A sprocket tooth drives our motorcycle chain by pushing on a roller, and I'd like you to design that roller. It turns freely on a fixed hard bushing of 6.40 mm diameter, between two side plates that stand 8.0 mm apart.

The sprockets are standard: seats of about 4.3 mm radius, teeth 7.0 to 7.4 mm wide. The standard allows a roller diameter of 8.51 mm at most.

Take the load as 3.6 kN on a single roller, arriving as a knock each time it meets a tooth. Oil has to reach the bushing from the roller's ends. Expect water, dust and long spells without oil. 36.6 million are needed a year, so there is no room for a slow operation.

Knocks matter more here than sliding wear, so the roller is C45 hardened right through to about 50 HRC, softer and tougher than a bearing surface. Cold extrusion makes it as a seamless ring that has no joint to open under the blows. Shot peening helps it against fatigue. Blackening and oil keep rust off.

- **Outside, 8.45 mm:** 0.06 mm under the standard's limit, which leaves room for the scatter of a formed and hardened face. It drops into the 8.6 mm wide seat without wedging.
- **Bore, 6.6 mm:** 0.2 mm of play on the bushing lets it turn and lets oil in. The wall is (8.45 - 6.6) / 2 = 0.925 mm.
- **Length, 7.6 mm:** 0.4 mm of side play between the plates, so that it cannot bind and oil can enter at the ends.
- **Outer edges:** 0.2 mm chamfers, so that no sharp corner meets the tooth.

The part in CadQuery (millimetres):

```python
"""Roller."""

import cadquery as cq

ROLLER_D = 8.45  # 8.51 at most, as formed and hardened
ROLLER_BORE, ROLLER_L = 6.6, 7.6
ROLLER_EDGE = 0.2

result = (
    cq.Workplane("XY")
    .circle(ROLLER_D / 2)
    .extrude(ROLLER_L / 2, both=True)
    .edges("%CIRCLE")
    .chamfer(ROLLER_EDGE)
    .faces(">Z")
    .workplane(origin=(0, 0, 0))
    .hole(ROLLER_BORE)
)
```
